We need the floor that carries a reception robot's column above its wheels. Datum: the robot's vertical axis; x sideways, y rearward. The underside lies on eight M6-tapped posts at x ±100, y −95, −42, 42 and 88. Two M6-tapped wheel stops hang below at x ±73.8, y 0.

On top stand two column channels, M6-tapped at x ±49, y ±24; they bring 53 N·m from any side. Two circuit boards stand on M3 standoffs with 4.5 mm of thread, at (±30, ±24), (±80, 55), (±80, 130) and (0, 62.5). Seven leads up to 5 mm pass down at y 41, x −33 to 33.

A sensor 66 mm square, corners 14, centred at y −100, sits level with the deck and must drop out downward. Its carrier takes M4 screws at (±41, −110). A plastic liner's feet are screwed from below at (±70, −112) and (±100, −68).

Stay within x ±117 and a radius of 180. 1,500 a year, indoors.

Everything here meets one of two parallel faces, so a flat laser-cut plate does the job without bends. I take 6061-T6, 4.76 mm thick.

The column's moment sets the thickness. Fore and aft, 53 N·m over 48 mm pulls about 550 N at each channel screw, 51 mm inside the posts. Taken over a strip 60 mm wide, less 16 mm for the leads' slot, that is 550 × 51 / 166 = 169 MPa. A 3 mm plate would see over 400 MPa and yield. The same thickness takes the standoffs' 4.5 mm threads, so boards and sensor carrier screw straight into it.

The outline is 222 × 285 mm with 35 mm corners, 6 mm inside the side limits. The sensor's notch is 66.8 mm wide, 0.4 mm clear each side, and open to the front. A slot of 82 × 16 mm between the two boards passes the leads. Posts, stops and channels get 6.6 mm holes, and the liner's feet 4.5 mm.

The model, in FreeCAD:

```python
"""Deck."""

import FreeCAD as App
import Part
from FreeCAD import Vector

THICK_PLATE = 4.76
CLEAR = {3: 3.4, 4: 4.5, 5: 5.5, 6: 6.6}
SIDES = (1, -1)


def corners(x, y, centre=(0, 0)):
    return [(centre[0] + i * x, centre[1] + j * y) for i in SIDES for j in SIDES]


SUPPORT = (16, 25, 44)
SUPPORT_X = 52
BUSH_FLANGE = (24, 1)
END_PLAY = 0.1
CARRIER_W = 25.4
CARRIER_X = SUPPORT_X + SUPPORT[0] / 2 + END_PLAY + BUSH_FLANGE[1] + CARRIER_W / 2
DECK_W = 222
DECK_FRONT = -145
DECK_REAR = 140
POSTS = [(s * 100, y) for s in SIDES for y in (-95, -42, 42, 88)]
BUMP_STOPS = [(s * CARRIER_X, 0) for s in SIDES]
LIDAR_Y = -100
LIDAR_W = 66
LIDAR_CORNER = 14
LIDAR_PLAY = 0.4
LIDAR_PLATE_SCREWS = [(s * 41, -110) for s in SIDES]
LINER_FEET = [(s * x, y) for s in SIDES for x, y in ((70, -112), (100, -68))]
DECK_WAY = (82, 16)
DECK_WAY_Y = 41
POWER_HOLES = corners(80, 37.5, (0, -7.5)) + [(0, -37.5)]
POWER_Y = 100
CHASSIS_HOLES = corners(30, 24)
UPRIGHT_X = 60
UPRIGHT_DEPTH = 60
UPRIGHT_W = 22
UPRIGHT_FLANGE = 12
FLANGE_X, FLANGE_Y = UPRIGHT_X - UPRIGHT_W / 2, (UPRIGHT_DEPTH - UPRIGHT_FLANGE) / 2
UPRIGHT_ENDS = corners(FLANGE_X, FLANGE_Y)


def holes(*groups):
    """Cylinders for round holes through the plate: (diameter, places), ..."""
    return [Part.makeCylinder(d / 2, THICK_PLATE, Vector(x, y, 0)) for d, places in groups for x, y in places]


def shifted(places, by):
    return [(x + by[0], y + by[1]) for x, y in places]


def rounded_plate(width, y_min, y_max, radius):
    """Plate centred on x = 0, with rounded upright edges."""
    box = Part.makeBox(width, y_max - y_min, THICK_PLATE, Vector(-width / 2, y_min, 0))
    return box.makeFillet(radius, [e for e in box.Edges if e.BoundBox.ZLength > THICK_PLATE / 2])


def slot(length, width, y):
    """Slot along x, centred on x = 0."""
    r = width / 2
    x = length / 2 - r
    wire = Part.Wire([
        Part.LineSegment(Vector(-x, y - r, 0), Vector(x, y - r, 0)).toShape(),
        Part.Arc(Vector(x, y - r, 0), Vector(x + r, y, 0), Vector(x, y + r, 0)).toShape(),
        Part.LineSegment(Vector(x, y + r, 0), Vector(-x, y + r, 0)).toShape(),
        Part.Arc(Vector(-x, y + r, 0), Vector(-x - r, y, 0), Vector(-x, y - r, 0)).toShape(),
    ])
    return Part.Face(wire).extrude(Vector(0, 0, THICK_PLATE))


part = rounded_plate(DECK_W, DECK_FRONT, DECK_REAR, 35)
part = part.cut(slot(*DECK_WAY, DECK_WAY_Y))

# Lidar notch, open at the front
notch_w = LIDAR_W + 2 * LIDAR_PLAY
notch_y = LIDAR_Y + LIDAR_W / 2 + LIDAR_PLAY
part = part.cut(rounded_plate(notch_w, notch_y - 2 * LIDAR_W, notch_y, LIDAR_CORNER))
mouth = [
    e for e in part.Edges
    if abs(e.CenterOfMass.y - DECK_FRONT) < 0.01 and abs(abs(e.CenterOfMass.x) - notch_w / 2) < 0.01
]
part = part.makeFillet(4, mouth)

part = part.cut(holes(
    (CLEAR[6], POSTS + BUMP_STOPS + UPRIGHT_ENDS),
    (CLEAR[4], LINER_FEET),
    (4, LIDAR_PLATE_SCREWS),
    (3, CHASSIS_HOLES + shifted(POWER_HOLES, (0, POWER_Y))),
))

result = part
Part.show(result)
```
